We need the stationmaster's peaked cap for the guide robot, in black. Six microphones listen through it. Zero is the head's centre; −y is the front.

It sits on a red pad whose hollow top has a 165 mm radius across, lowest at z = 227, and falls 3.5° to front and rear. A ring on the pad, 91.6 mm outside radius and up to z = 264, locates the cap. It has pilot holes for two 3.5 mm tapping screws at z = 256, 25° each side of straight back.

The microphone board's top face passes through y = −4.6, z = 298.7, rising 10° to the front. The microphones lie on a 30 mm radius, every 60° from the x axis. Each has a foam ring, 5 thick with a 6 mm bore, which should be squeezed by about a third and shut it in with its own opening.

Hands will knock it. Annual need: 12.

The foam sets the crown's height. Squeezed from 5 to 3.4 mm, it puts the crown's underside 3.4 mm above the board and parallel to it, so the crown tilts by 10° and rises to the front, as a uniform cap does. Six 5 mm holes lie over the microphones, inside the foam's 6 mm bores.

I sinter it in PA12 in one piece and paint it black. The walls are 3 mm. The band has a 95 mm outside radius, which leaves 0.4 mm round the pad's ring, and flares to 108 mm at the crown.

The peak slopes down by about 20° and reaches 166 mm forward of the axis. It is solid down to the pad, about 27 mm thick at the band and 6 mm at its front edge, so a knock on it goes straight into the pad. The cap's lower edge follows the pad's hollow. Two 4 mm holes at the back take the screws out of sight.

The part in CadQuery (millimetres):

```python
"""Cap."""

from math import radians, tan
import cadquery as cq

WALL = 3
PCB_T = 1.6
GASKET_T = 5
GASKET_GAP = 0.68 * GASKET_T  # foam is squeezed by 32%
NOTCH = [(0, 208), (37, 211), (67, 220), (89, 237), (105, 260), (121, 285), (143, 325)]  # x, z of the hollow in the head under the pad; only its lowest height, 208, is used here
NOTCH_DRAFT = 3.5
SADDLE_TOP = 227  # the saddle is the red pad
SADDLE_R = 165
CAP_R, CAP_BAND_TOP, CROWN_R, CROWN_Y, CROWN_Z, CROWN_TILT = 95, 271, 108, -4, 305, 10
PEAK_Z, PEAK_DROP, PEAK_SIZE, PEAK_Y = 248, 0.36, (94, 106), -60
PEAK_FLANKS = (86, 176)  # half width and reach; the peak's sides end in a land on the saddle
CAP_SCREW_ANGLES = (65, 115)
CAP_SCREW_Z = 256
MIC_R = 30
MIC_PORT_D = 5

MICROPHONES = (
    cq.Workplane("XY", origin=(0, CROWN_Y, CROWN_Z - WALL))
    .transformed(rotate=(-CROWN_TILT, 0, 0))
    .transformed(offset=(0, 0, -GASKET_GAP - PCB_T))
)  # parallel to the crown


def saddle_room():
    """All that lies above the saddle."""
    return (
        cq.Workplane("XZ")
        .moveTo(0, SADDLE_TOP + SADDLE_R)
        .circle(SADDLE_R)
        .workplane(offset=280)
        .moveTo(0, SADDLE_TOP + SADDLE_R - 280 * tan(radians(NOTCH_DRAFT)))
        .circle(SADDLE_R)
        .loft(ruled=True)
        .mirror("XZ", union=True)
    )


def cap_form(inset=0):
    """Band and crown."""
    form = (
        cq.Workplane("XY", origin=(0, 0, NOTCH[0][1]))
        .circle(CAP_R - inset)
        .transformed(offset=(0, 0, CAP_BAND_TOP - NOTCH[0][1]))
        .circle(CAP_R - inset)
        .transformed(rotate=(-CROWN_TILT, 0, 0), offset=(0, CROWN_Y, CROWN_Z - inset - CAP_BAND_TOP))
        .circle(CROWN_R - inset)
        .loft(ruled=True)
    )
    if not inset:
        form = form.faces(">Z").edges().fillet(2.5)
    return form


peak = (
    cq.Workplane("YZ")
    .polyline([
        (0, NOTCH[0][1] + 1),
        (CAP_R + 90, NOTCH[0][1] + 1),
        (CAP_R + 90, PEAK_Z - 90 * PEAK_DROP),
        (CAP_R - 5, PEAK_Z + 5 * PEAK_DROP),
        (0, PEAK_Z + 5 * PEAK_DROP),
    ])
    .close()
    .revolve(360, (0, 0), (0, 1))
    .intersect(cq.Workplane("XY").ellipse(*PEAK_FLANKS).extrude(CROWN_Z))
    .intersect(cq.Workplane("XY").moveTo(0, PEAK_Y).ellipse(*PEAK_SIZE).extrude(CROWN_Z))
)

part = peak.union(cap_form()).intersect(saddle_room()).cut(cap_form(WALL))

# sound holes over the microphones, and two screws behind
part = part.cut(MICROPHONES.polarArray(MIC_R, 0, 360, 6).circle(MIC_PORT_D / 2).extrude(15))
for angle in CAP_SCREW_ANGLES:
    part = part.cut(
        cq.Workplane("YZ", origin=(CAP_R, 0, CAP_SCREW_Z))
        .circle(2)
        .extrude(5, both=True)
        .rotate((0, 0, 0), (0, 0, 1), angle)
    )

result = part
```
